A magnet gripper's frame has three parallel beams, 60 wide and 100 high, with 185 mm between their faces. This cross member joins the middle beam to an outer one. It also brings the magnets' cables up into a terminal box.

Measure from the middle beam's face. The box sits on top, centred at 65 mm and 80 mm long in that direction. It has a 32 mm cable opening at its centre and M5 screws at 37 and 93 mm. Fifteen 5 mm leads arrive from inside the beams. An earth lug with an M6 screw needs bare metal at 145 mm. If an outer beam takes the whole 400 kg plate, this member's share is about 800 N. 40 a year.

Using the beams' own section, 60 × 100 mm, makes top and bottom flush, so the box sits level and the leads run straight in from the beams. With a 5 mm wall, 800 N over 185 mm gives about 4 MPa, so strength doesn't set the wall. Threads do: M5 and M6 go directly into it, with no nuts inside a closed frame.

The piece is S355 tube sawn to 185 mm. A 32 mm hole in the top wall matches the box's opening; the fifteen leads bundle to about 26 mm, which leaves room for a grommet. The M5 threads lie either side of it and the M6 earth thread beyond the box. All are drilled after the frame is welded.

The model, in FreeCAD:

```python
"""Cable tube. The cross tube that leads the magnets' cables up into the field box.

x = 0 is the tube's mid-length, and the middle beam's face is at x = -92.5.
The 95 and 175 below are measured from that beam's centre line, 30 behind its face.
"""

import FreeCAD as App
import Part
from FreeCAD import Vector

FIELD_BOX_SCREWS = (-28, 28)
FLOOR_HOLE = 32
BEAM_W, BEAM_H, BEAM_WALL, BEAM_R = 60, 100, 5, 8
ROW_PITCH = 245
CROSS_L = ROW_PITCH - BEAM_W
GRIPPER_BOX = 95
GRIPPER_EARTH = 175


def rounded_bar(w, h, r, length):
    bar = Part.makeBox(length, w, h, Vector(-length / 2, -w / 2, -h / 2))
    return bar.makeFillet(r, [e for e in bar.Edges if e.BoundBox.XLength > length / 2])


def tube(w, h, wall, r, length):
    """A hollow section, centred on the plane."""
    outer = rounded_bar(w, h, r, length)
    inner = rounded_bar(w - 2 * wall, h - 2 * wall, r - wall, length)
    return outer.cut(inner)


def hole(d, x):
    """A cutter through the tube's top wall."""
    return Part.makeCylinder(d / 2, BEAM_WALL + 2, Vector(x, 0, BEAM_H / 2 - BEAM_WALL - 1))


x = GRIPPER_BOX - ROW_PITCH / 2
holes = [hole(FLOOR_HOLE, x)]
holes += [hole(5, x + dx) for dx in FIELD_BOX_SCREWS]
holes.append(hole(6, GRIPPER_EARTH - ROW_PITCH / 2))

result = tube(BEAM_W, BEAM_H, BEAM_WALL, BEAM_R, CROSS_L).cut(holes)
Part.show(result)
```
